Three of these in every plate reader, 3,000 a year, each hold a 25 W foil heater, 84 x 92 mm with a 62 mm square window, and pass warm air to a microplate. One also takes a 60 x 60 x 15 mm fan in that window, with a 57 mm bore, a 31 mm hub and two M4 screws at opposite corners of a 50 mm square. From the centre of the mounting plane, M3 screws on spacers 6 mm wide hold the box by clinch nuts, pressed into 4.2 mm holes at (-54.5, ±36) and (54.5, -15) mm; the drawer's carrier passes 34 mm above, its slider runs 49 mm to the right from 22 mm up, and the length is limited to 48 mm one way, by a foam wall, and 49 mm the other, by a circuit board. A thermal cut-out and a thermistor, each with an M3 tab, must feel the heater's temperature. In one box without a fan, a 4 mm air probe passes through the top at (-14.85, -14.85) mm.

The heater needs a flat plate close to the microplate, with air moving through it. A hat section does this: 1.5 mm aluminium, laser cut and bent four times, 92 mm wide, 96 mm long and 29 mm high, with 14 mm flanges. It stays 5 mm below the carrier and 3 mm beside the slider.

Between its bends the top is flat for 86 mm inside, enough for the 84 mm foil. Aluminium carries the heat from the foil into the open middle. There, twelve 7 mm holes lie between radii of 17.5 and 24.5 mm, over the fan's open ring, which runs from 15.5 to 28.5 mm. One vent lets the air probe through, with 1.5 mm to spare all round. The ends of the box are open, but the box with the fan stands against the foam wall at one end. Air enters at the other, where 27.5 - 15 = 12.5 mm remain under the fan: 89 x 12.5 = 1,112 mm², more than the 462 mm² of the twelve vents.

Three screw points cannot rock on their spacers. The cut-out and the thermistor are screwed to one side wall, which is the same sheet as the heated top, so they follow its temperature.

CAD program (FreeCAD, mm):

```python
"""Air box."""

import math

import FreeCAD as App
import Part
from FreeCAD import Vector

THIN = 1.5
M3 = 3.4
M4 = 4.5
CLINCH = {3: (4.2, 6.3, 1.5), 5: (6.4, 8.7, 2)}  # shank, body, height
BOX_W = 92
BOX_L = 96
BOX_H = 29
BOX_FLANGE = 14
VENT_R = 21
GUARD_Y = 12
GUARD_Z = 16
FAN_PITCH = 50
BOX_NUTS = [(s * (BOX_W / 2 + 8.5), y) for s, y in ((-1, -36), (-1, 36), (1, -15))]
FAN_HOLES = [(a * FAN_PITCH / 2, b * FAN_PITCH / 2) for a, b in ((1, 1), (-1, -1), (1, -1), (-1, 1))]
both_sides = lambda half: [(-x, z) for x, z in half] + half[::-1]
BOX_OUTSIDE = both_sides([(BOX_W / 2 + BOX_FLANGE, THIN), (BOX_W / 2, THIN), (BOX_W / 2, BOX_H)])
BOX_INSIDE = both_sides([(BOX_W / 2 + BOX_FLANGE, 0), (BOX_W / 2 - THIN, 0), (BOX_W / 2 - THIN, BOX_H - THIN)])
RIGHT = Vector(1, 0, 0)
UP = Vector(0, 0, 1)


def bore(places, way, d, depth):
    """Round holes that start at places and run the given way."""
    return [Part.makeCylinder(d / 2, depth, Vector(*p), way) for p in places]


def bends(shape, corners):
    """The long edges of the sheet that pass through the given (x, z) corners."""
    middles = [Vector(x, 0, z) for x, z in corners]
    return [e for e in shape.Edges if any(e.CenterOfMass.distanceToPoint(m) < 1e-4 for m in middles)]


# The bent sheet, first with sharp corners
points = [Vector(x, -BOX_L / 2, z) for x, z in BOX_OUTSIDE + BOX_INSIDE[::-1]]
section = Part.Face(Part.makePolygon(points + points[:1]))
box = section.extrude(Vector(0, BOX_L, 0))

# Inner and outer bend radii
inner = [BOX_OUTSIDE[1], BOX_OUTSIDE[4], BOX_INSIDE[2], BOX_INSIDE[3]]
outer = [BOX_INSIDE[1], BOX_INSIDE[4], BOX_OUTSIDE[2], BOX_OUTSIDE[3]]
box = box.makeFillet(THIN, bends(box, inner))
box = box.makeFillet(2 * THIN, bends(box, outer))

holes = bore([(x, y, 0) for x, y in BOX_NUTS], UP, CLINCH[3][0], THIN)
holes += bore([(-BOX_W / 2, s * GUARD_Y, GUARD_Z) for s in (-1, 1)], RIGHT, M3, THIN)  # for its own cut-out and thermistor
holes += bore([(x, y, BOX_H - THIN) for x, y in FAN_HOLES[:2]], UP, M4, THIN)
vent_angles = [math.radians(15 + 30 * i) for i in range(12)]
holes += bore([(VENT_R * math.cos(a), VENT_R * math.sin(a), BOX_H - THIN) for a in vent_angles], UP, 7, THIN)

result = box.cut(holes)
Part.show(result)
```
